One end of a swinging bar on a food slicer turns on this spring-loaded pin, and pulling the pin by 12 mm must free the bar for washing. All distances are from the inner end of the pin's fixed sleeve. The bar's ear is 3 mm thick, in stainless 304, with an 8 mm reamed hole; it lies 7 to 10 mm outside that end. Going the other way, the sleeve's bore is 10 mm to a depth of 28, then 6.1 mm to its outer end at 32. A spring of 7.8 mm inside and 9.4 mm outside diameter sits in the bore and is 24 mm long when fitted. Outside, an M6 lock nut stops the pin against the sleeve, and an M6 ball knob with 13 mm of thread goes on the end. The bar puts about 10 N across the pin. 200 a year.

Every diameter has one job. The tip is 7.92 mm, a running fit in the ear's 8 mm hole, with a short taper that finds the hole when the pin springs back. Behind it a 9.84 mm collar slides in the sleeve's bore. It starts 0.3 mm short of the ear, so the bar swings without rubbing.

The collar ends 4 mm inside the bore, and its shoulder takes the spring. A 7.4 mm section runs through the coils as far as 16 mm. When the pin is pulled 12 mm, this section meets the end of the bore at 28 mm and stops it. The tip is then level with the sleeve's end, 7 mm clear of the ear.

The 6 mm stem runs in the 6.1 mm hole, which with the collar guides the pin at two places. From 31 to 56 mm it is threaded M6 for lock nut and knob. Stainless 420 resists washing and is less likely to seize in a 304 ear than 304 would be. It is turned from both ends.

The part in build123d (millimetres):

```python
"""Pull pin."""

from build123d import *

PULL = 12
PIN_SHOULDER = 4
PIN_ROOM = 28


def outline(corners):
    """A flat face through corners (x, y, z); a fourth number rounds that corner."""
    face = Face(Wire.make_polygon([c[:3] for c in corners]))
    for c in corners:
        if len(c) > 3:
            face = face.fillet_2d(c[3], [face.vertices().sort_by_distance(c[:3])[0]])
    return face


def at_y(y, corners):
    return [(c[0], y, *c[1:]) for c in corners]


def turned(profile):
    """Revolves (radius, z) corners about Z."""
    revolve(outline(at_y(0, profile)), Axis.Z)


with BuildPart() as p:  # z = 0 is the sleeve's inner end, and z rises toward the knob; M6 end
    turned([(0, -12), (3, -12), (3.96, -10.5), (3.96, -6.7), (4.92, -6.7), (4.92, PIN_SHOULDER), (3.7, PIN_SHOULDER), (3.7, PIN_ROOM - PULL), (3, PIN_ROOM - PULL), (3, 55.4), (2.4, 56), (0, 56)])

result = p.part
```
